- Job: carries the power switch and the charging socket of a prosthetic forearm, level with its round skin along the long sides and 2.2 mm under it on the long axis, where sleeves slide over it.
- Datum: centre of the recess in the forearm, 46.6 × 21.6 mm, corner radius 5.3. Its flat floor lies 2.7 mm under the skin at the long sides and 4.7 mm under it on the long axis.
- Behind the recess is a window of 31.5 × 17.5 mm. M2 threads lie 19 mm either side of the centre, on the long axis.
- Switch: M12 thread, Ø14 front flange, nut 14 mm across flats behind.
- Charging socket: M8 thread, Ø10 front flange, nut 11 mm across flats behind.
- Both nuts must pass the window at any angle, as switch and socket are fitted before the panel goes in.
- Loads: a thumb on the switch, and the tug of a charging plug.
- Sweat and skin contact. 300 needed a year.

The two nuts decide the layout. Across corners they measure 16.2 and 12.7 mm, so their centres must be more than 14.4 mm apart. I put the switch 7 mm to one side and the charging socket 8.5 mm to the other, 15.5 mm apart. The outer corners then reach 15.1 and 14.9 mm, inside the window's half-length of 15.75.

The plate is 46 × 21 × 2.5 mm, with 0.3 mm of gap all round. It bears on the rim of the window, so a thumb's press goes into the forearm and not into the screws.

Countersunk M2 screws keep the face smooth, with about 1.4 mm of plate left under the cone. A 0.5 mm chamfer round the front keeps sleeves from catching. The holes are 0.3 mm over the threads.

It is powder-printed in PA12 and painted. At 300 a year a mould for such a small plate isn't worth its price.

The part in build123d (millimetres):

```python
"""Switch panel."""

from build123d import *

PANEL = (46, 21, 2.5)
PANEL_SCREWS = 19
SWITCH_AT, SWITCH_D, JACK_AT, JACK_D = 7, 12, -8.5, 8


def slab(plane, length, width, corner, z0, z1):
    with BuildSketch(plane.offset(z0)) as outline:
        RectangleRounded(length, width, corner)
    return Solid.extrude(outline.sketch.face(), plane.z_dir * (z1 - z0))


with BuildPart() as panel:
    add(slab(Plane.XY, PANEL[0], PANEL[1], 5, -PANEL[2], 0))
    chamfer(panel.edges().group_by(Axis.Z)[-1], 0.5)
    with Locations((SWITCH_AT, 0)):
        Hole(SWITCH_D / 2 + 0.15)
    with Locations((JACK_AT, 0)):
        Hole(JACK_D / 2 + 0.15)
    with Locations((PANEL_SCREWS, 0), (-PANEL_SCREWS, 0)):
        CounterSinkHole(1.2, 2.25, counter_sink_angle=90)

result = panel.part
```
